At the rear of a robot's wrist this hollow shaft takes 50 N m at peak from a drive tube, whose 39-tooth, module 1 spline slides in to 196 mm behind the wrist centre, and passes it to a mitre gear with a 40 mm bore and an 8 × 7 × 22 mm key. Measured rearward from that centre, it runs in a 55 × 90 × 18 bearing at 222 to 240 mm and a 40 × 90 × 23 one at 85 to 108, with the gear in front of the latter. A second shaft, up to 32 mm thick, turns inside it on a 20 × 37 × 9 bearing at 121 to 130 and a 20 × 28 × 16 needle bearing at 50 to 66, and bears on its front end through a 35 mm thrust bearing; 300 a year, running in grease.

Nearly every diameter here carries something inside and out, so the profile is a compromise between two sets of bearings. I turn it from heat-treated 42CrMo4 and grind the two outer bearing seats in one holding. The two inner ones open toward opposite ends, with a 26.4 mm bore between them, so each is ground from its own end, with the shaft set true to the outer seats.

The rear is a splined socket 46 mm long, ending in a 6 mm wide relief for the cutter. I have it cut on a gear shaper: its tooth gaps reach 41.4 mm in diameter and the bore ahead is only 37.6 mm, so no broach can pass through. The drive tube slides in it, so the wrist can be drawn off without tools inside. Outside, the body is 62 mm in diameter in front of the rear bearing and covers the relief with 9 mm of steel. It then drops to 50 mm, which is the front bearing's shoulder.

The front bearing and the gear share one 40 mm seat. The thin spot is there: the gear's keyseat is 4 mm deep and leaves 2 mm over the needle bearing. Torsion in the 40/28 mm section is only 5 MPa before that notch, so I accept it.

The part in CadQuery (millimetres):

```python
"""Axis 5 stub. The origin is the wrist centre and z runs forward, so distances rearward are negative."""

import math
import cadquery as cq

LEAD = 1            # lead-in chamfer of seats and spigots
GLAND = (3.3, 2)    # width and depth of a groove that squeezes a 2.5 mm O-ring by 20 %
BALL_FIT = 0.012    # a bearing's ring that turns against its load is this tight, and the other ring this loose


def polar(r, angle):
    return r * math.cos(math.radians(angle)), r * math.sin(math.radians(angle))


FOREARM_LENGTH = 1605
BEARINGS = {"6308": (40, 90, 23, 630), "6904": (20, 37, 9, 38), "6011": (55, 90, 18, 390)}  # bore, outside, width, grams
HOUSED = {size: outside + BALL_FIT for size, (_, outside, *_) in BEARINGS.items()}
JOURNAL = {size: d + BALL_FIT for size, (d, *_) in BEARINGS.items()}
SPLINE_MODULE = 1
SPLINE_PLAY = 0.04
SPLINE_TEETH = 39
BIG_KEY = (8, 7, 22, 4)
KEY_SEAT = 40
BELL_X = 1228
ROLL_OUT = 86
ADAPTER_X, ADAPTER_T = BELL_X + ROLL_OUT, 58
NECK_X = ADAPTER_X + ADAPTER_T - FOREARM_LENGTH
ADAPTER_FLOOR = 5 + GLAND[1]
NECK_BEARING_X = -85
STUB_REAR, STUB_FRONT, STUB_BEARING_X = NECK_X - ADAPTER_FLOOR, -50, -130
NEEDLE = (20, 28, 16)
STUB_KEY = -68
STUB_SOCKET = SPLINE_MODULE * (SPLINE_TEETH - 2) / 2 + 0.3
STUB_SPLINE = (STUB_REAR, -194)   # ends in a relief for the shaper's cutter
RELIEF = [
    (STUB_SOCKET, STUB_SPLINE[1] + 6),
    (STUB_SOCKET + 2.9, STUB_SPLINE[1] + 6),
    (STUB_SOCKET + 2.9, STUB_SPLINE[1]),
    (STUB_SOCKET, STUB_SPLINE[1]),
]
OUTER_STUB = [
    (STUB_SOCKET, STUB_REAR + LEAD),
    (STUB_SOCKET + LEAD, STUB_REAR),
    (JOURNAL["6011"] / 2 - LEAD, STUB_REAR),
    (JOURNAL["6011"] / 2, STUB_REAR + LEAD),
    (JOURNAL["6011"] / 2, STUB_REAR + 18),
    (31, STUB_REAR + 18),
    (31, -181),
    (30, -180),
    (25, -180),
    (25, NECK_BEARING_X - 23),
    (JOURNAL["6308"] / 2, NECK_BEARING_X - 23),
    (JOURNAL["6308"] / 2, STUB_FRONT - LEAD),
    (JOURNAL["6308"] / 2 - LEAD, STUB_FRONT),
    (NEEDLE[1] / 2 + 0.5, STUB_FRONT),
    (NEEDLE[1] / 2, STUB_FRONT - 0.5),
    (NEEDLE[1] / 2, STUB_FRONT - NEEDLE[2]),
    (13.2, STUB_FRONT - NEEDLE[2]),
    (13.2, STUB_BEARING_X + 9),
    (HOUSED["6904"] / 2, STUB_BEARING_X + 9),
    (HOUSED["6904"] / 2, STUB_BEARING_X),
    (STUB_SOCKET, STUB_BEARING_X),
    *RELIEF,
]


def keyseat(key, d, z):
    """The pocket for a parallel key in a shaft of diameter d."""
    floor = d / 2 - key[3]
    return cq.Workplane("YZ", origin=(floor, 0, z)).slot2D(key[2], key[0], 90).extrude(d - floor)


def half_tooth(teeth, module, backlash, r):
    """Half the angle that a 20 degree involute tooth covers at a radius."""
    pitch = module * teeth / 2
    angle = math.acos(min(pitch * math.cos(math.radians(20)) / r, 1))
    return math.degrees((math.pi * module - 2 * backlash) / (4 * pitch) + math.tan(math.radians(20)) - math.radians(20) - math.tan(angle) + angle)


def spline_socket(teeth):
    """The outline of a splined socket; a gap lies on +X."""
    flank = [SPLINE_MODULE * (teeth / 2 + height) for height in (-1, -0.45, 0.2, 1.2)]
    return [polar(r, 360 * k / teeth + side * half_tooth(teeth, SPLINE_MODULE, -SPLINE_PLAY, r)) for k in range(teeth) for side in (-1, 1) for r in flank[::-side]]


socket = (
    cq.Workplane("XY", origin=(0, 0, STUB_SPLINE[0]))
    .polyline(spline_socket(SPLINE_TEETH))
    .close()
    .extrude(STUB_SPLINE[1] - STUB_SPLINE[0])
)

result = (
    cq.Workplane("XZ")
    .polyline(OUTER_STUB)
    .close()
    .revolve(360, (0, 0, 0), (0, 1, 0))
    .cut(socket)
    .cut(keyseat(BIG_KEY, KEY_SEAT, STUB_KEY))
)
```
